Cover a bench shaker's drive and electrics and carry its controls. Datum: base's top centre, x right, y rear, z up, mm. Six M4 screws rise at x 0 and ±140, y ±106. The drive reaches z 85; a tray orbits above z 106, throw 2. Through the top pass its 60 mm hub (centre), four 25 mm supports (±105, ±74), already standing when the housing is lowered, their 32 mm cups ending below it at z 78, and two posts (±168, 0) in grommets for 32 mm holes. Flat plates close its ends, 404 mm overall.

Panel, measured down from its top edge: windows 53 × 20 (±29.5, 31), keys (±29.5, 48), 6 mm shafts (±93, 33); 224 × 50 board, M3 at (±107, 17), (±48, 57), (0, 16.5). Rear, z 50: C14 inlet 27.5 × 31.5 at x 20 with M3 screws 36 apart, switch 13 × 19.4 at x −25. A 75 W supply needs air. Earthed, wiped with ethanol; 600 yearly.

Roof, sloping panel, rear wall and fixing lips can all come from one sheet. I use 1.5 mm DC01 steel, laser-cut and bent five times. The ends stay open for the side plates, and powder coating follows their welding.

The roof lies at z 95, with 8.5 mm over the drive and 11 mm under the tray. The hub sweeps 60 + 4 = 64 mm, so its 72 mm hole leaves 4 mm all round. The support holes are 44 mm: the supports sweep 25 + 4 = 29 mm, which leaves 7.5 mm all round, so the housing goes down over all four wherever they stand on their orbit. These holes end 12 mm before the front bend, so bending does not distort them.

The panel leans back 33° from upright and is 83.5 mm long, enough for the 50 mm board. Lips 18 mm wide turn inward at the base and take clinch nuts for the six screws. Fourteen 4 × 40 mm slots in the rear wall let air through.

The part in CadQuery (millimetres):

```python
"""Housing. Here z 0 is the floor under the feet, 26 mm below the base's top."""

from math import cos, radians, sin, tan
import cadquery as cq

CLEAR = {3: 3.4, 4: 4.5, 5: 5.5, 6: 6.6, 10: 11}  # clearance holes by thread
CLINCH = {3: 4.2, 4: 5.4}  # holes for self-clinching nuts and standoffs


def corners(x, y):
    return [(x, y), (-x, y), (-x, -y), (x, -y)]


def around(centres, spots):
    return [(cx + x, cy + y) for cx, cy in centres for x, y in spots]


def sides(x, y=0):
    return [(-x, y), (x, y)]


FOOT_H = 18
BASE_T = 8
DECK = FOOT_H + BASE_T
SHEET, SHEET_R = 1.5, 1.5
HOUSING_L, TOP, BROW_Y, REAR_Y, LIP_Y = 404, 121, -110, 117, 99
SLOPE, PANEL_H = 33, 83.5  # the front leans back from upright; the chin under it stands square to it
PANEL = cq.Plane((0, BROW_Y, TOP), (1, 0, 0), (0, -cos(radians(SLOPE)), sin(radians(SLOPE))))
REAR = cq.Plane((0, REAR_Y, 0), (-1, 0, 0), (0, 1, 0))
NOSE = (BROW_Y - PANEL_H * sin(radians(SLOPE)), TOP - PANEL_H * cos(radians(SLOPE)))
CHIN_Y = NOSE[0] + (NOSE[1] - DECK) / tan(radians(SLOPE))
SECTION = [(CHIN_Y, DECK), NOSE, (BROW_Y, TOP), (REAR_Y, TOP), (REAR_Y, DECK)]
SUPPORT_HOLE, RING_HOLE = 44, 32
HOLDER_HOLE = 72
LIP_SCREWS = [(x, y) for y in (106, -106) for x in (-140, 0, 140)]
INLET_AT, INLET_CUT, INLET_SCREWS = (-20, 76), (27.5, 31.5), 18  # IEC 60320 C14 with fuse drawer
ROCKER_AT, ROCKER_CUT = (25, 76), (13, 19.4)
STUD_AT = (-62, 92)
VENT, VENTS = (4, 40), around(sides(145, 74), [(10 * k, 0) for k in range(-3, 4)])
VIEW_R = 1
DISPLAYS = sides(29.5, -31)
WINDOW, WINDOW_PLAY = (53, 20), 0.8
KEY_HOLE = 10
KEYS = sides(29.5, -48)
DIALS = sides(93, -33)
SHAFT_HOLE = 9
PANEL_POSTS = sides(107, -17) + sides(48, -57) + [(0, -16.5)]
IDLERS = corners(105, 74)
POSTS = sides(168)


def top_cuts(body):
    return (
        body.copyWorkplane(cq.Workplane("XY", origin=(0, 0, TOP)))
        .pushPoints([(0, 0)]).circle(HOLDER_HOLE / 2)
        .pushPoints(IDLERS).circle(SUPPORT_HOLE / 2)
        .pushPoints(POSTS).circle(RING_HOLE / 2)
        .cutBlind(-SHEET)
    )


def panel_cuts(body):
    body = (
        body.copyWorkplane(cq.Workplane(PANEL))
        .pushPoints(DISPLAYS)
        .rect(WINDOW[0] + WINDOW_PLAY - 2 * VIEW_R, WINDOW[1] + WINDOW_PLAY - 2 * VIEW_R)
        .offset2D(VIEW_R)
        .cutBlind(-SHEET)
    )
    for d, spots in ((KEY_HOLE, KEYS), (SHAFT_HOLE, DIALS), (CLINCH[3], PANEL_POSTS)):
        body = body.pushPoints(spots).circle(d / 2).cutBlind(-SHEET)
    return body


def rear_cuts(body):
    return (
        body.copyWorkplane(cq.Workplane(REAR))
        .pushPoints([INLET_AT]).rect(*INLET_CUT)
        .pushPoints([ROCKER_AT]).rect(*ROCKER_CUT)
        .pushPoints(around([INLET_AT], sides(INLET_SCREWS))).circle(CLEAR[3] / 2)
        .pushPoints([STUD_AT]).circle(2)
        .pushPoints(VENTS).slot2D(VENT[1], VENT[0], 90)
        .cutBlind(-SHEET)
    )


housing = (
    cq.Workplane("YZ", origin=(SHEET - HOUSING_L / 2, 0, 0))
    .polyline(SECTION).close()
    .extrude(HOUSING_L - 2 * SHEET)
    .edges("|X").fillet(SHEET_R + SHEET)
    .faces("|X").shell(-SHEET)
    .cut(cq.Workplane("XY", origin=(0, 0, DECK)).box(HOUSING_L, 2 * LIP_Y, 4 * SHEET))
)
for cuts in (top_cuts, panel_cuts, rear_cuts):
    housing = cuts(housing)
housing = (
    housing.copyWorkplane(cq.Workplane("XY", origin=(0, 0, DECK)))
    .pushPoints(LIP_SCREWS).circle(CLINCH[4] / 2)
    .cutBlind(SHEET)
)

result = housing
```
